- Frame and guideway of a covered ball screw slide with 610 mm of travel. 600 a year.
- Heights count from the machine bed, widths from the middle.
- Bed: M6 screws in two rows 46 mm apart, seven per row at 100 mm pitch.
- Runner: 60 mm wide, underside at 11 mm. It rides on two rows of 6.35 mm balls at ±30.5 mm, height 20 mm. A 1 mm wire passes behind each row, its outer edge at ±34.9 mm.
- The carriage is 101.4 mm long; a 14 mm buffer stands at each end. Loaded balls stay 27 mm from the ends, or about 21 mm in an overrun.
- The table passes overhead at 31 mm.
- End pieces: four M4 screws at ±37.5 mm, heights 5 and 23 mm; two 3 mm dowels at ±37.5 mm, height 11.5 mm.
- Sensor rail, either side: M2.5 at 200 mm pitch, height 18 mm.
- Per ball, any direction: 160 N running, over 1,000 N in overruns.

Travel, carriage and buffers add up to 739.4 mm, so the rail is 740 long. A U-section lets one piece be both frame and guide: 86 wide and 28 high, which passes 3 mm under the table. Its 62 mm channel leaves 1 mm beside the runner, and the 10 mm floor leaves 1 mm below it.

I mill it from C45 bar, since 444 m a year doesn't earn a special section. The tracks are induction hardened and ground as Gothic arches of 3.3 mm radius, 0.52 of the ball's diameter, so each ball is held at 45° both up and down. A relief behind them reaches 35.2 mm and clears the wire by 0.3.

Hardening stops short of the ends, which keeps the end threads in soft steel. The last 12 mm of track flares by 0.6 to lead balls in; no loaded ball gets there. Counterbores 6.5 deep sink the M6 heads below the floor.

The part in build123d (millimetres):

```python
"""Rail. U-section steel rail: frame and guideway in one. Origin under its motor end."""

import math
from build123d import *

PITCH = {2.5: 0.45, 3: 0.5, 4: 0.7, 5: 0.8, 6: 1.0}  # ISO metric coarse
CLEAR = {3: 3.4, 4: 4.5, 6: 6.6}
EDGE, SMALL_EDGE = 0.5, 0.3  # edge breaks and lead-ins
BOLT_TAP = 9
AXIS_Z = 32
RAIL_L, RAIL_W, RAIL_H = 740, 86, 28
BAND_H, WALL_W, RAIL_BEVEL, FOOT_BEVEL = 12, 84, 2, 1
CHANNEL_W, CHANNEL_R, FLOOR_H = 62, 0.75, 10
MOUNT_ROWS, MOUNT_PITCH, MOUNT_N = 46, 100, 7
M6_SINK_D, MOUNT_SINK = 11, 6.5
SENSOR_PITCH, SENSOR_N, SENSOR_Z, SENSOR_TAP = 200, 4, 18, 4  # M2.5 for an optional sensor rail
BOLT_X, BOLT_ZS = 37.5, (5, 23)
PIN_Z = 11.5
PIN_D = 3
PIN_DEPTH = 7
BALL_D = 6.35
TRACK_X, TRACK_Z = 30.5, 20
ARCH_R = 3.3  # each flank is 0.52 of the ball's diameter in radius, and bears at 45 degrees
ARCH_OFFSET = (ARCH_R - BALL_D / 2) * math.sin(math.radians(45))
ROOT_W = 1.8
RAIL_ROOT = 4.7
ENTRY, ENTRY_L = 0.6, 12  # lead-in at the rail's ends, for balls and wipers
DOWN = (Align.CENTER, Align.CENTER, Align.MAX)


def pair(x, y=0):
    return [(-x, y), (x, y)]


def row(pitch, count, middle):
    return [middle + (k - (count - 1) / 2) * pitch for k in range(count)]


def mirrored(half):
    return half + [(-x, z) for x, z in reversed(half)]


BOLT_HOLES = [p for z in BOLT_ZS for p in pair(BOLT_X, z - AXIS_Z)]
PIN_HOLES = pair(BOLT_X, PIN_Z - AXIS_Z)
MOUNT_HOLES = [p for y in row(MOUNT_PITCH, MOUNT_N, RAIL_L / 2) for p in pair(MOUNT_ROWS / 2, y)]
SENSOR_YS = row(SENSOR_PITCH, SENSOR_N, RAIL_L / 2)


def front(y, z=0):
    """A face that looks toward the motor."""
    return Plane((0, y, z), x_dir=(1, 0, 0), z_dir=(0, -1, 0))


def back(y, z=0):
    """A face that looks away from the motor."""
    return Plane((0, y, z), x_dir=(-1, 0, 0), z_dir=(0, 1, 0))


def top(z):
    return Plane.XY.offset(z)


def holes(face, spots, d, depth, lead_in=0):
    with Locations(face), Locations(*spots):
        Cylinder(d / 2, depth, align=DOWN, mode=Mode.SUBTRACT)
        if lead_in:
            Cone(d / 2, d / 2 + lead_in, lead_in, align=DOWN, mode=Mode.SUBTRACT)


def core_depth(d, depth):
    return depth + 2 * PITCH[d]


def drilled(face, spots, d, depth, lead_in=0):
    """Blind holes that end in the drill's point."""
    holes(face, spots, d, depth, lead_in)
    with Locations(face.offset(-depth)), Locations(*spots):
        Cone(0, d / 2, 0.3 * d, align=DOWN, mode=Mode.SUBTRACT)


def tapped(face, spots, d, depth, lead_in=0):
    holes(face, spots, d, depth, lead_in)
    drilled(face, spots, d - PITCH[d], core_depth(d, depth))


def arches(wider=0):
    """The room round a loaded ball: two facing Gothic arches."""
    radius = ARCH_R + wider
    apex = math.sqrt(radius ** 2 - ARCH_OFFSET ** 2) - ARCH_OFFSET
    corners = [(apex, 0), (0, -apex), (-apex, 0), (0, apex), (apex, 0)]
    with BuildSketch(mode=Mode.PRIVATE) as room:
        with BuildLine():
            for start, end in zip(corners, corners[1:]):
                RadiusArc(start, end, radius)
        make_face()
    return room.sketch


def tracks(length, root, *flares):
    """The room of both ball rows, about their middle. Each flare is (how much wider, length), from the straight part outward."""
    y, was = length / 2 - sum(run for _, run in flares), 0
    with BuildPart(mode=Mode.PRIVATE) as track:
        extrude(front(0) * arches(), amount=y, both=True)
        for wider, run in flares:
            for end in (-1, 1):
                loft([front(end * y) * arches(was), front(end * (y + run)) * arches(wider)], ruled=True)
            y, was = y + run, wider
        Box(2 * root, length, ROOT_W)
    with BuildPart(mode=Mode.PRIVATE) as both, Locations(*pair(TRACK_X)):
        add(track.part)
    return both.part


step = (RAIL_W - WALL_W) / 2
half = [(RAIL_W / 2 - FOOT_BEVEL, 0), (RAIL_W / 2, FOOT_BEVEL), (RAIL_W / 2, BAND_H), (WALL_W / 2, BAND_H + step),
        (WALL_W / 2, RAIL_H - RAIL_BEVEL), (WALL_W / 2 - RAIL_BEVEL, RAIL_H), (CHANNEL_W / 2 + EDGE, RAIL_H),
        (CHANNEL_W / 2, RAIL_H - EDGE), (CHANNEL_W / 2, FLOOR_H)]
raceways = tracks(RAIL_L, RAIL_ROOT, (ENTRY, ENTRY_L))
with BuildPart() as rail:
    with BuildSketch(Plane.XZ) as section:
        Polygon(*mirrored(half), align=None)
        fillet(section.vertices().filter_by_position(Axis.Y, FLOOR_H - EDGE, FLOOR_H + EDGE), CHANNEL_R)
    extrude(amount=-RAIL_L)
    with Locations((0, RAIL_L / 2, TRACK_Z)):
        add(raceways, mode=Mode.SUBTRACT)
    holes(top(FLOOR_H), MOUNT_HOLES, CLEAR[6], FLOOR_H)
    holes(top(FLOOR_H), MOUNT_HOLES, M6_SINK_D, MOUNT_SINK)
    for end in (front(0, AXIS_Z), back(RAIL_L, AXIS_Z)):
        tapped(end, BOLT_HOLES, 4, BOLT_TAP)
        drilled(end, PIN_HOLES, PIN_D, PIN_DEPTH, SMALL_EDGE)
    for s in (-1, 1):
        side = Plane((s * WALL_W / 2, 0, SENSOR_Z), x_dir=(0, 1, 0), z_dir=(s, 0, 0))
        tapped(side, [(y, 0) for y in SENSOR_YS], 2.5, SENSOR_TAP)

result = rail.part
```
